A catering pan has to hang by its rim at the top of a robot's serving rack, and lift out by hand for washing.

Sizes are from the pan's centre. The pan measures 410 × 300 over its rim, with 28 mm corners. The rim is 11 mm wide, so the bowl passes through at 388 × 278, with 22 mm corners. Two upright stainless plates, 1.9 thick and 216 long from front to back, stand left and right with their inner faces 211 mm out. Their top edges carry your part and will be joined to it permanently.

The pan holds 5 kg. A guest may also lean on a front corner with 150 N, about 193 mm to the side and 138 forward; nothing may bend for good. Food, hot water and cleaning agents reach every surface, and guests' fingers reach the edges. Annual need: 200.

The pan needs support all round its rim and a free way up, so the part is a flat hoop. Stainless 304 stands the food and cleaning, and welds to the plates. I laser-cut it from 4.76 mm plate and polish it after welding.

The opening is 390 × 280 mm, 1 mm clear of the bowl on every side, so the pan drops in and lifts out freely. The outer edge is 408 × 298, 1 mm inside the pan's rim, which hides it from above; fingers still reach it from the side and from below. That makes the hoop 9 mm wide.

On each side an ear 216 mm long widens it to 212.9 mm from the centre, flush with the plates' outer faces, so that it lies over their whole top edge. The ears thus stand 7.9 mm out past the pan's rim, where square corners and sharp edges would meet guests' fingers. So their outer corners are rounded to 2 mm, and so are the inner ones, where they join the hoop. The upper edges and the opening's lower edge are rounded to 0.3 mm; the outer lower edge stays square for the weld. After welding and before polishing, that edge is rounded to 0.3 mm too wherever it is free, and the plate ends, which stand up to 0.8 mm out from under the ears' round corners, are rounded to match.

The guest's load decides the thickness. It acts 30 mm beyond the ear's end, where the section is 9 × 4.76 mm: 150 × 30 / 34 mm³ = 132 MPa, against a yield of 215. In 3 mm plate it would be about 330.

The part in CadQuery (millimetres):

```python
"""Upper pan frame. Welded on the side plates' top edges."""

import cadquery as cq

PLATE = 4.76
SHEET = 1.9
PAN = (410, 300)
PAN_RIM = 11
PAN_CORNER = 28
PAN_MOUTH = (PAN[0] - 2 * PAN_RIM, PAN[1] - 2 * PAN_RIM, PAN_CORNER - 6)
PAN_PLAY, FRAME_INSET = 1, 1  # each pan hangs loose in a frame under its rim, and lifts out for washing
FRAME_THICK = PLATE
SIDE_X = 211
SIDE_LENGTH = 216
EAR_CORNER, EDGE_ROUND = 2, 0.3  # guests' fingers reach the ears and the edges


def window(size, thick, grow=0):
    """A rounded rectangle (width, height, corner), grown all round."""
    return (
        cq.Workplane("XY")
        .rect(size[0] + 2 * grow, size[1] + 2 * grow)
        .extrude(thick)
        .edges("|Z")
        .fillet(size[2] + grow)
    )


def pan_frame(reach, length, thick):
    """A hoop under the pan's rim, with an ear on each side."""
    rim = window((*PAN, PAN_CORNER), thick, -FRAME_INSET)
    mouth = window(PAN_MOUTH, thick, PAN_PLAY)
    ears = cq.Workplane("XY").rect(2 * reach, length).extrude(thick)
    return (
        rim.union(ears)
        .edges("|Z")
        .filter(lambda e: abs(abs(e.Center().y) - length / 2) < 0.1)
        .fillet(EAR_CORNER)
        .cut(mouth)
    )


frame = pan_frame(SIDE_X + SHEET, SIDE_LENGTH, FRAME_THICK)
# the outer lower edge stays square for the weld; where it is free, it is rounded afterwards
mouth_edges = frame.faces("<Z").val().innerWires()[0].Edges()
frame = frame.newObject([*frame.edges(">Z").vals(), *mouth_edges]).fillet(EDGE_ROUND)

result = frame
```
